A battery latch on a drone turns by 90° about an upright axis, by gloved hand, several times an hour. Taking the tray's top face as datum, the latch is 15.2 mm thick with a 10 mm bore, which its draft widens to 10.3 mm at the top, and a wave spring above it, 15 mm outside, presses it down with 100 N at 2 mm working height. An M5 screw along the axis enters a thread under the tray. Design the bearing piece between screw and latch. In a sharp drop the battery lifts the latch's tongue with 65 N, 35 mm from the axis. Chemical mist and wash water reach the joint, and 2,000 are needed yearly.

The screw must be tight while the latch stays free, so the pivot is a flanged sleeve that the screw clamps solidly to the tray. Its body is 17.2 mm long: 15.2 mm for the latch and 2 mm for the spring. That length fixes the spring's force at 100 N, whatever torque the screw gets.

The body measures 9.85 mm in the 10 mm bore, a free fit that tolerates some dirt. The 5.2 mm bore keeps the M5 screw close to the axis. A sharp upper edge would meet the fillet under the screw's head, which may reach 5.7 mm across, so a chamfer of 0.4 mm opens the edge to 6 mm. That clears the fillet even when the screw stands 0.1 mm off the axis, as far as the bore lets it. A flange 15 mm across and 2.5 mm thick covers the whole spring and takes the latch's lift of 65 N and its tilt of 65 × 0.035 = 2.3 N m.

It is turned from 303 stainless bar in one setting and parted off. This steel cuts freely and, once passivated, stands the wet better than plated steel, whose coating would wear off under the latch.

CAD program (CadQuery, mm):

```python
"""Latch pivot. Its screw clamps it to the tray, and the latch turns on it under a wave spring.
z = 0 is the flange's underside; the tray's top face lies at z = -17.2."""

import cadquery as cq

LEVER_W = 15.2
PIVOT_SPRING = 2
PIVOT_HEAD = 2.5
LATCH_BORE = 10
HEAD_CHAMFER = 0.4  # clears the fillet under the screw's head

# the body runs down from z = 0, and the flange up
bore = 5.2
d = LATCH_BORE - 0.15
length = LEVER_W + PIVOT_SPRING
flange = 15

result = (
    cq.Workplane("XY")
    .circle(d / 2)
    .extrude(-length)
    .faces(">Z")
    .workplane()
    .circle(flange / 2)
    .extrude(PIVOT_HEAD)
    .faces(">Z")
    .workplane()
    .hole(bore)
    .faces(">Z")
    .edges(cq.selectors.RadiusNthSelector(0))
    .chamfer(HEAD_CHAMFER)  # the bore's upper edge
)
```
